- Carries the front pivot of a sprung wheel arm on an indoor robot's chassis.
- Datum: the top of an 8 mm steel chassis plate, which can be tapped. The pivot axis is horizontal, crosswise, 22 mm above it.
- The arm is 24 mm wide, 26 mm over the flanges of its two plain bushes, and turns on a 10 mm steel pin. Its underside is 13 mm below the axis. It swings 6° one way and 4.5° the other.
- The wheel touches the floor 112 mm behind the axis, 100 mm below it and 44 mm outboard of the arm's middle. It passes 94 N fore and aft and 80 N sideways.
- Room: the plate ends 20 mm behind the axis. A cross bar on the arm starts 21 mm ahead of it, 13 mm above the axis.
- Indoors, dry. 600 a year.

The arm needs a fork that holds the pin on both sides, because the wheel stands outboard and twists it. I mill it from 6061-T6 bar in two set-ups. At 600 a year that needs no casting tool.

The block is 51 x 36 x 34 mm. Its 36 mm depth reaches 18 mm each way from the axis, inside the plate's edge and the cross bar. The slot is 26.4 mm wide, which leaves the bush flanges 0.2 mm a side. Its floor is 5 mm thick, 4 mm under the level arm, so the arm swings clear.

Each cheek is 12.3 mm thick. The pin doesn't need that: even 1 kN on one cheek would be only 8 MPa. The thickness lets four M5 screws run down through the cheeks into the plate, with over 3 mm of metal round each hole. The pin's hole is drilled and reamed through both cheeks in one pass, so the two bores line up.

The part in build123d (millimetres):

```python
"""Pivot block."""

import math
from build123d import *

CLEAR = {3: 3.4, 4: 4.5, 5: 5.5, 6: 6.6, 8: 9}  # clearance holes
PLATE_Z = 70
PLATE_T = 8
FLOOR = PLATE_Z + PLATE_T
PIVOT_Z = 100
BLOCK_SIZE, BLOCK_CORNER, BLOCK_GAP, BLOCK_BASE, BLOCK_SCREWS = (51, 36, 34), 3, 26.4, 5, (19.5, 12)
PIN_D = 10
SIDES = (-1, 1)
UP = (Align.CENTER, Align.CENTER, Align.MIN)


def corners(x, y=None):
    return [(u * x, v * (x if y is None else y)) for u in SIDES for v in SIDES]


def outline(*points):
    """A face through points (x, y); a third number rounds that corner, or chamfers it if negative."""
    edges, ends = [], []
    for before, point, after in zip(points[-1:] + points[:-1], points, points[1:] + points[:1]):
        at, size = Vector(point[:2]), point[2] if len(point) > 2 else 0
        back, on = ((Vector(p[:2]) - at).normalized() for p in (before, after))
        half = math.radians(back.get_angle(on)) / 2
        reach = size / math.tan(half) if size > 0 else -size
        ends.append((at + back * reach, at + on * reach))
        if size > 0:
            edges.append(Edge.make_three_point_arc(ends[-1][0], at + (back + on).normalized() * (size / math.sin(half) - size), ends[-1][1]))
        elif size:
            edges.append(Edge.make_line(*ends[-1]))
    edges += [Edge.make_line(a[1], b[0]) for a, b in zip(ends, ends[1:] + ends[:1]) if (a[1] - b[0]).length > 1e-6]
    face = Face(Wire.combine(edges)[0])
    return face if face.normal_at().Z > 0 else -face


def both_sides(*points):
    """An outline from its right half."""
    return outline(*points, *((-p[0], *p[1:]) for p in reversed(points)))


def rounded_face(width, height, corner, at=(0, 0)):
    return Pos(*at) * both_sides((width / 2, -height / 2, corner), (width / 2, height / 2, corner))


def holes(d, points, plane=Plane.XY, depth=12):
    """Holes that reach depth to both sides of the plane."""
    with Locations(plane):
        with Locations(list(points)):
            Cylinder(d / 2, 2 * depth, mode=Mode.SUBTRACT)


with BuildPart() as block:
    extrude(rounded_face(*BLOCK_SIZE[:2], BLOCK_CORNER), BLOCK_SIZE[2], (0, 0, 1))
    with Locations((0, 0, BLOCK_BASE)):
        Box(BLOCK_GAP, 100, 100, align=UP, mode=Mode.SUBTRACT)
    holes(CLEAR[5], corners(*BLOCK_SCREWS), depth=50)
    holes(PIN_D, [(0, PIVOT_Z - FLOOR)], Plane.YZ, 50)

result = block.part
```
